We need the hub that joins a gearmotor's shaft to a bonded tyre on an indoor serving robot. Take the face of the shaft's collar as zero.

- Shaft: 12 mm, ending 27 mm out, with an M5 thread in its end. It has a 4 x 4 x 20 key to DIN 6885, from 3 to 23 mm. The collar is 17 mm across.
- Tyre: polyurethane, 130 mm outside, 106 bore, 30 wide. It must sit from 5 to 35 mm out and be located sideways.
- Screw heads on the gearbox stand 1.75 mm past zero, from a radius of 33 mm outwards. The turning hub must miss them.

The wheel carries 241 N and passes 4.8 N m, 8 at peak, in both directions. Floors are dry, with door strips. 400 a year.

The hub is turned from 6061-T6 bar: every working face is round about one axis, and the keyway is broached afterwards.

A boss 32 mm across and 3 high seats on the collar. The disc behind it starts at 3 mm, so it clears the screw heads by 1.25. A lip of 112 mm, 2 thick, gives the tyre a stop at 5 mm. The tyre's seat is 106 mm and runs to 35.

The bore is 28 mm long. The shaft ends at 27, so an end washer presses on the hub and not on the shaft. A recess 7 deep takes the washer and most of the screw's head.

At 8 N m the key pushes with 8 / 0.006 = 1,333 N. On 1.5 x 20 mm of keyway that is 44 MPa, well under the alloy's yield of about 240. Seven 25 mm holes lighten the disc and leave 4.5 mm between them.

The part in CadQuery (millimetres):

```python
"""Wheel hub."""

import cadquery as cq

WHEEL_W = 32
HUB_D, HUB_RIM, HUB_WEB, HUB_BOSS_D, HUB_BOSS_L, HUB_HOLES, HUB_LIP = 106, 3, 25, 32, 3, (7, 25, 34), (112, 2)
SHAFT_D = 12
KEY = 4
KEYWAY_R = 7.8
CHAMFER = 0.5

length = HUB_BOSS_L + WHEEL_W
count, hole_d, hole_r = HUB_HOLES
lip_r, seat = HUB_LIP[0] / 2, HUB_BOSS_L + HUB_LIP[1]

profile = [
    (SHAFT_D / 2, CHAMFER),
    (SHAFT_D / 2 + CHAMFER, 0),
    (HUB_BOSS_D / 2 - CHAMFER, 0),
    (HUB_BOSS_D / 2, CHAMFER),
    (HUB_BOSS_D / 2, HUB_BOSS_L),
    (lip_r, HUB_BOSS_L),
    (lip_r, seat),
    (HUB_D / 2, seat),
    (HUB_D / 2, length - CHAMFER),
    (HUB_D / 2 - CHAMFER, length),
    (HUB_D / 2 - HUB_RIM, length),
    (HUB_D / 2 - HUB_RIM, HUB_BOSS_L + HUB_WEB),
    (SHAFT_D / 2, HUB_BOSS_L + HUB_WEB),
]
hub = cq.Workplane("XZ").polyline(profile).close().revolve(360, (0, 0), (0, 1))

holes = cq.Workplane("XY").polarArray(hole_r, 0, 360, count).circle(hole_d / 2).extrude(length)
keyway = cq.Workplane("XY").box(KEYWAY_R, KEY, length, centered=(False, True, False))

result = hub.cut(holes).cut(keyway)
```
